- Closes the gear chamber of a positioning drive and carries the front ends of shaft and gear pins.
- Datum: shaft axis, x toward the nose, z inward from the front face; millimetres.
- Housing seam at z 14; outline there 49.5 wide, nose radius 17.7, rear x −88.5.
- Bearing 26 × 5, front at z 12.3, 360 N; seal 23 × 3 in front of it.
- Pins: 3 at (−48.95, −3.76), 4 at (−36.70, 8.03) and (−21.6, 0), ends z 6.2, 6.8, 6.8; thrust faces z 11.7; 210 N.
- Clamp ring turns in front: 35 across, to z 8.
- Torque lug, 4 thick and 47 wide, lies behind x −77, flush with the front; 50 N sideways at x −95.
- Optional 5 mm torque pin at (−30, 0).
- Dowels, 3: (−84.3, 21.2), (−20.5, −21.6).
- M3 threads in housing: (−50, ±21), (−9.2, ±16.4), (−83.7, 0).
- Splashes, IP54; 3,000 a year.

The cover is shallow, so it can bear aluminium's larger draft and save weight. I die-cast it in A380 and mill it from the seam and the face.

The nose is sunk 8.5 mm, which leaves the clamp ring 0.5 mm behind it and, with the draft, 0.5 to 0.7 mm around it. That puts the bearing across the seam, so its seat continues in a round spigot 3.3 mm past the seam, with a wall of 1.7 mm. The seal is pressed in from inside against a 0.7 mm rim.

Bosses joined by ribs carry the three pins, in holes reamed 0.02 mm loose so that the cover slides on over them. At the rear the face steps down 4 mm. This step stops the lug turning about its single screw. The 5 mm pin gets a reamed hole 7 mm deep in a boss of its own. Four more screws are countersunk flush, and four small bosses stand 1.1 mm proud of the face.

The model, in build123d:

```python
"""Gear cover."""

from functools import cache
from math import acos, atan2, cos, degrees, dist, radians, sin, tan
from build123d import *

HALF = 25  # half the housing's width at z 39.5
REAR = -88.5  # rear end of housing and cover
RIDGE = -19.5  # where the sides start to slope to the nose
SLOPE = 24
NOSE_R = 18
CORNER_R, RIDGE_R, BLEND_R = 4.5, 3, 12
COVER_SEAM, MID_SEAM = 14, 39.5
WALL = 2.4
STOCK = 0.6  # on the seam faces
SEAT_STOCK = 0.4  # on seats, and on the diameter in bores
ZINC_OUT = 0.6
ALU_OUT = 1.3
ALU_IN = 3
CORE_DRAFT = 2.2
ROOT_R, ROOM_R = 0.8, 1.8  # roots of walls and bosses, upright corners
LEAD_IN = 0.3
NOSE_FACE, BLOCK_END, RING_RELIEF_R = 8.5, -17.2, 18.2
LUG_STEP, LUG_T = -77, 4
RECESS_X, RECESS_Y, RECESS_DEPTH = (-34.2, -18.5), -13.6, 4.3
BOSSES = [(x, y) for x in (-61.7, -26.4) for y in (-18.2, 18.2)]
BOSS_D, BOSS_H, BOSS_HOLE, BOSS_HOLE_Z = 6.3, 1.1, 3, 3.4
TORQUE_PIN, TORQUE_PIN_D, TORQUE_PIN_SINK, TORQUE_PIN_DEPTH = (-30, 0), 5, 6.4, 7  # for the torque pin of the version without a lug
COVER_SCREWS = [(-50, -21), (-50, 21)]
NOSE_SCREWS = [(-9.2, -16.4), (-9.2, 16.4)]
LUG_SCREW = (-83.7, 0)
DOWELS = [(-84.3, 21.2), (-20.5, -21.6)]
DOWEL_D = 3
DOWEL_DEPTH = 4.5
SLIP = 0.02
REAM_STOCK = 0.2
REAM_RUNOUT = 0.6
M3_CLEAR = 3.4
M3_SINK = 6
STAGES = {1: (0.4, 16, 64, 0.3), 2: (0.5, 17, 51, 0.4), 3: (0.6, 17, 40, 0.4), 4: (0.8, 20, 34, 0)}  # module, pinion, wheel, shift
PIN_D = {1: 3, 2: 4, 3: 4}
COVER_PAD = 11.7
PAD_D = 8.4
PIN_HOLE_Z = 5.8
MOTOR_AT, SECOND_PIN_ANGLE = (-64.5, 0), 152
BEARING_D = 26
BEARING_W = 5
BEARING_SEAT_D = BEARING_D + SLIP
SEAL_D = 23
SEAL_STOP_D, SEAL_STOP_T = 21, 0.7  # the rim that the seal is pressed against
FRONT_BEARING = 12.3
SPIGOT_R = 14.7
SHAFT = (0, 0)


def centres(stage):
    module, pinion, wheel, _ = STAGES[stage]
    return module * (pinion + wheel) / 2


def toward(point, length, angle):
    return (point[0] + length * cos(radians(angle)), point[1] + length * sin(radians(angle)))


def bearing_of(a, b):
    return degrees(atan2(b[1] - a[1], b[0] - a[0]))


def between(a, to_a, b, to_b):
    """The point at given distances from a and b."""
    d = dist(a, b)
    return toward(a, to_a, bearing_of(a, b) + degrees(acos((to_a**2 + d**2 - to_b**2) / (2 * to_a * d))))


AXIS = {0: MOTOR_AT, 4: SHAFT, 3: toward(SHAFT, centres(4), 180)}  # stage n goes from axis n - 1 to axis n
AXIS[2] = toward(AXIS[3], centres(3), SECOND_PIN_ANGLE)
AXIS[1] = between(AXIS[2], centres(2), AXIS[0], centres(1))
PINS = [AXIS[n] for n in PIN_D]
FRONT_SEAL = NOSE_FACE + SEAL_STOP_T


def outline(inset=0.0, rear=REAR):
    """The housing's section, inset from what it is at its widest, z 39.5."""
    half, nose = HALF - inset, NOSE_R - inset
    ridge = RIDGE - inset * tan(radians(SLOPE / 2))
    foot = ridge + (half - nose) / tan(radians(SLOPE))
    side = [(0, nose), (foot, nose), (ridge, half), (rear + inset, half)]
    with BuildSketch() as section:
        with BuildLine():
            Polyline(*side, *[(x, -y) for x, y in reversed(side)])
            ThreePointArc((0, -nose), (nose, 0), (0, nose))
        make_face()
        for x, r in ((foot, BLEND_R + inset), (ridge, RIDGE_R), (rear + inset, max(CORNER_R - inset, ROOM_R + 0.2))):
            fillet([v for v in section.vertices() if abs(v.X - x) < 1e-4], r)
    return section.face()


def panel(x0, x1, y0, y1, r=0.0):
    with BuildSketch() as plate:
        with Locations(((x0 + x1) / 2, (y0 + y1) / 2)):
            RectangleRounded(abs(x1 - x0), abs(y1 - y0), r) if r else Rectangle(abs(x1 - x0), abs(y1 - y0))
    return plate.face()


def column(at, angle, r):
    """A screw column that runs into the wall which lies toward angle."""
    with BuildSketch() as shape:
        with Locations(toward(at, 5, angle)):
            SlotCenterToCenter(10, 2 * r, rotation=angle)
    return shape.face()


def outward(at):
    """The way to the nearest side wall."""
    return (90 - SLOPE * (at[0] > RIDGE)) * (1 if at[1] > 0 else -1)


def room(section, *standing):
    """A section less what stands in it, with round corners."""
    with BuildSketch() as shape:
        add(section)
        add(standing, mode=Mode.SUBTRACT)
        offset(amount=-ROOM_R)
        offset(amount=ROOM_R + 1)
        offset(amount=-1)
    return shape.faces().sort_by(SortBy.AREA)[-1]


def drafted(face, z0, z1, angle, edge=0.0):
    """A prism that narrows from z0 to z1; edge rounds its small end."""
    solid = Solid.extrude(face, (0, 0, abs(z1 - z0)))
    if angle:
        solid = solid.draft(solid.faces().filter_by(Plane.XY, reverse=True), Plane.XY, angle)
    if edge:
        solid = solid.fillet(edge, solid.faces().sort_by(Axis.Z)[-1].edges())
    return (solid if z1 > z0 else solid.mirror(Plane.XY)).moved(Location((0, 0, z0)))


def footed(face, root, top, angle, radius=0.6):
    """A drafted block with a fillet round its root."""
    way = 1 if top > root else -1
    with BuildPart() as block:
        add(drafted(offset(face, radius + 0.1, mode=Mode.PRIVATE).face(), root, root - way * 0.5, 0))
        add(drafted(face, root, top, angle))
        fillet(block.faces().filter_by(Plane.XY).sort_by(Axis.Z)[1].inner_wires().edges(), radius)
    return block.part


def turned(*points):
    """A solid of revolution about Z through (r, z) or (r, z, fillet)."""
    with BuildPart() as part:
        with BuildSketch(Plane.XZ) as section:
            with BuildLine():
                Polyline(*[p[:2] for p in points], close=True)
            make_face()
            for r, z, radius in (p for p in points if len(p) > 2):
                fillet(section.vertices().sort_by_distance((r, z, 0))[0], radius)
        revolve(axis=Axis.Z)
    return part.part


def at_each(points, solid, mode=Mode.ADD):
    with Locations(*points):
        add(solid, mode=mode)


def bosses(points, d, root, top, draft, radius=ROOT_R):
    """Drafted bosses, d across at the top, with a fillet at the root."""
    way = 1 if top > root else -1
    foot = d / 2 + abs(top - root) * tan(radians(draft))
    under, rim = root - way * 0.5, foot + radius + 0.1
    at_each(points, turned((0, under), (rim, under), (rim, root), (foot, root, radius), (d / 2, top), (0, top)))


def cored(points, d, mouth, floor, draft=CORE_DRAFT):
    """Tapered cast holes, d across at the mouth."""
    at_each(points, turned((0, mouth), (d / 2, mouth), (d / 2 - abs(floor - mouth) * tan(radians(draft)), floor), (0, floor)), Mode.SUBTRACT)


def hole_shape(d, mouth, floor, sink=0.0):
    way, edge = (1 if floor > mouth else -1), (sink - d) / 2
    start = [(sink / 2, mouth), (d / 2, mouth + way * edge)] if sink else [(d / 2, mouth)]
    return turned((0, mouth), *start, (d / 2, floor), (0, floor))


def holes(points, d, mouth, floor, sink=0.0):
    """Machined holes; sink is the diameter of a 90 degree countersink or lead-in."""
    at_each(points, hole_shape(d, mouth, floor, sink), Mode.SUBTRACT)


def fits(points, d, mouth, floor):
    holes(points, d, mouth, floor, round(d, 1) + 2 * LEAD_IN)


def reamed(points, d, mouth, floor):
    """Blind holes for pins; the drill goes on past the reamer."""
    fits(points, d, mouth, floor)
    holes(points, round(d) - REAM_STOCK, mouth, floor + (REAM_RUNOUT if floor > mouth else -REAM_RUNOUT))


@cache
def gear_cover_casting():
    rim, spigot = COVER_SEAM + STOCK, FRONT_BEARING + BEARING_W
    inset = (MID_SEAM - COVER_SEAM) * tan(radians(ZINC_OUT))
    x0, x1 = RECESS_X
    with BuildPart() as casting:
        add(drafted(outline(inset, REAR - inset), rim, 0, ALU_OUT, 0.4))
        # inside
        columns = [column(p, outward(p), 2.9) for p in COVER_SCREWS] + [column(LUG_SCREW, 180, 2.9), column(DOWELS[0], 135, 2.8), column(DOWELS[1], -90, 2.8)]
        inside = room(outline(WALL + 0.1), panel(BLOCK_END - 2.3, HALF, -HALF, HALF), *columns)
        ledge = RECESS_DEPTH + WALL
        add(drafted(inside, rim, ledge, ALU_IN, 0.6), mode=Mode.SUBTRACT)
        behind_steps = [panel(REAR, LUG_STEP + WALL - 0.4, -HALF, HALF), panel(x0 - WALL + 0.4, 0, -HALF, RECESS_Y + WALL - 0.4)]
        behind_bosses = [column((x, y), outward((x, y)), 3) for x, y in BOSSES]
        add(drafted(room(offset(inside, -1.05, mode=Mode.PRIVATE), *behind_steps, *behind_bosses), ledge, WALL, ALU_IN + 1.8, 0.6), mode=Mode.SUBTRACT)
        bosses(PINS[:1], 6, WALL, COVER_PAD + SEAT_STOCK, ALU_IN)
        bosses(PINS[1:], PAD_D - 0.8, WALL, COVER_PAD + SEAT_STOCK, ALU_IN)
        bosses([TORQUE_PIN], TORQUE_PIN_D + 4, WALL, TORQUE_PIN_DEPTH + 3.2, ALU_IN)
        for a, b in ((PINS[0], PINS[1]), (PINS[1], TORQUE_PIN), (TORQUE_PIN, PINS[2])):
            at_each([Location(a, bearing_of(a, b))], footed(panel(0, dist(a, b), -1.3, 1.3, 1), WALL, TORQUE_PIN_DEPTH + 2, ALU_IN + 0.8))
        bosses([SHAFT], 2 * (SPIGOT_R + SEAT_STOCK), rim, spigot, 4.8, 0.6)
        # steps of the outside
        with BuildSketch(mode=Mode.PRIVATE) as nose:
            add(panel(BLOCK_END, HALF, -HALF - 5, HALF + 5))
            Circle(RING_RELIEF_R)
        add(drafted(nose.face(), 0, NOSE_FACE, 1.7, 0.55), mode=Mode.SUBTRACT)
        add(drafted(panel(REAR - 5, LUG_STEP + 0.1, -HALF - 5, HALF + 5), 0, LUG_T, 2.4), mode=Mode.SUBTRACT)
        add(drafted(panel(x0, x1, -HALF - 5, RECESS_Y, 1), 0, RECESS_DEPTH, ALU_IN, 0.55), mode=Mode.SUBTRACT)
        for x, y in BOSSES:
            bosses([(x, y)], BOSS_D, RECESS_DEPTH if x > x0 and y < 0 else 0, -BOSS_H, ALU_IN, 0.3)
        # cored holes
        cored(BOSSES, BOSS_HOLE + 0.1, -BOSS_H, BOSS_HOLE_Z, 4.5)
        cored([TORQUE_PIN], TORQUE_PIN_D - 0.5, 0, TORQUE_PIN_DEPTH - 0.5, 4)
        cored(PINS[1:], 3.5, COVER_PAD + SEAT_STOCK, PIN_HOLE_Z + 0.5, 4)
        cored([SHAFT], BEARING_D - SEAT_STOCK, spigot, FRONT_BEARING + SEAT_STOCK, 4.5)
        cored([SHAFT], SEAL_D - SEAT_STOCK, FRONT_BEARING + SEAT_STOCK, FRONT_SEAL + SEAT_STOCK, 5)
        cored([SHAFT], SEAL_STOP_D, NOSE_FACE, FRONT_SEAL + SEAT_STOCK, 9)
    return casting.part


spigot = FRONT_BEARING + BEARING_W
with BuildPart() as cover:
    add(gear_cover_casting())
    # the seam is milled round the spigot of the bearing
    with BuildSketch(Plane.XY.offset(COVER_SEAM)):
        add(panel(REAR - 5, HALF, -HALF - 5, HALF + 5))
        Circle(SPIGOT_R, mode=Mode.SUBTRACT)
    extrude(amount=BEARING_W, mode=Mode.SUBTRACT)
    fits([SHAFT], BEARING_SEAT_D, spigot, FRONT_BEARING)
    fits([SHAFT], SEAL_D, FRONT_BEARING, FRONT_SEAL)
    holes(PINS, 10, COVER_SEAM, COVER_PAD)
    for n, d in PIN_D.items():
        reamed([AXIS[n]], d + SLIP, COVER_PAD, PIN_HOLE_Z)
    reamed(DOWELS, DOWEL_D + SLIP, COVER_SEAM, COVER_SEAM - DOWEL_DEPTH)
    reamed([TORQUE_PIN], TORQUE_PIN_D, 0, TORQUE_PIN_DEPTH)
    holes([TORQUE_PIN], TORQUE_PIN_D, 0, 1, TORQUE_PIN_SINK)
    holes(COVER_SCREWS, M3_CLEAR, 0, COVER_SEAM, M3_SINK)
    holes(NOSE_SCREWS, M3_CLEAR, NOSE_FACE, COVER_SEAM, M3_SINK)
    holes([LUG_SCREW], M3_CLEAR, 0, COVER_SEAM)

result = cover.part
```
